Design the stub that carries a front wheel on the steering knuckle of a delivery vehicle weighing 1,048 kg laden. Measure outward from the inner face of the knuckle's web. The web is 8 mm thick with a 40.2 mm hole; an 8 mm brake bracket with a 40.3 mm hole lies against its outer face, and both are weldable steel. A sealed double-row bearing, 30 × 60 × 37, starts at 24 mm. It is held by a washer of 17 mm bore and 6 mm thickness and an M16 lock nut 19.6 mm high. The wheel's middle plane is at 68 mm, where a pothole puts in 7.7 kN upward. Salt water gets at the knuckle, and 1,000 stubs are needed a year.

The worst bending stress is at the bearing's shoulder, 44 mm from the wheel's plane: 7.7 kN × 44 mm = 339 Nm. On 30 mm diameter this is 128 MPa, well inside S355, which also welds readily. But a sharp inner corner at the shoulder would raise the stress there about 3 times, to 384 MPa: over the yield, which is 335 MPa in bar thick enough for the head, and a place for a crack to start. So this corner has a radius of 0.8 mm, smaller than the corner radius of the bearing's ring so that the ring still seats; the factor is then about 2.3 and the peak 294 MPa.

The stub is turned from bar and goes through the web from inside. A 54 mm head, 5 mm thick, bears on the web's inner face. A 40 mm shank fills both plates and ends in the bearing's shoulder. Fillet welds of 5 mm join the head to the web and the shank to the bracket, so the load doesn't hang on one weld.

The bearing seat is 30.01 mm, a light interference. It is 36 mm long, 1 mm less than the bearing, so the washer clamps the bearing ring and not the step. The 29 mm of M16 thread leaves about 2 mm beyond the nut. The seat is masked when the welded knuckle is coated.

CAD program (CadQuery, mm):

```python
"""Spindle."""

import cadquery as cq

EDGE = 0.5
SNUG = 0.01
YOKE_WEB = 32
HUB_BEARING = (30, 60, 37)
FRONT_BEARING_U = 56
COLLAR_D = 40
SPINDLE_HEAD = (54, 5)
SEAT_FILLET = 0.8  # smaller than the corner radius of the bearing's ring


def make_spindle():
    """Goes through the knuckle's web from inside; 5 mm fillets join its head to the web and its shank to the brake bracket.

    z runs outward, and the web's inner face lies at z = 32.
    """
    spindle = (
        cq.Workplane("XY", origin=(0, 0, YOKE_WEB - SPINDLE_HEAD[1]))
        .circle(SPINDLE_HEAD[0] / 2)
        .extrude(SPINDLE_HEAD[1])
        .edges("%CIRCLE")
        .chamfer(EDGE)
    )
    for diameter, begin, end in [
        (COLLAR_D, YOKE_WEB, FRONT_BEARING_U),
        (HUB_BEARING[0] + SNUG, FRONT_BEARING_U, 92),
        (16, 92, 121),  # M16
    ]:
        step = (
            cq.Workplane("XY", origin=(0, 0, begin))
            .circle(diameter / 2)
            .extrude(end - begin)
            .faces(">Z")
            .edges()
            .chamfer(EDGE)
        )
        spindle = spindle.union(step)

    # the shoulder's inner corner, where the bending is worst
    return (
        spindle.edges("%CIRCLE")
        .filter(lambda e: abs(e.Center().z - FRONT_BEARING_U) < 0.01 and e.radius() < HUB_BEARING[0] / 2 + 1)
        .fillet(SEAT_FILLET)
    )


result = make_spindle()
```
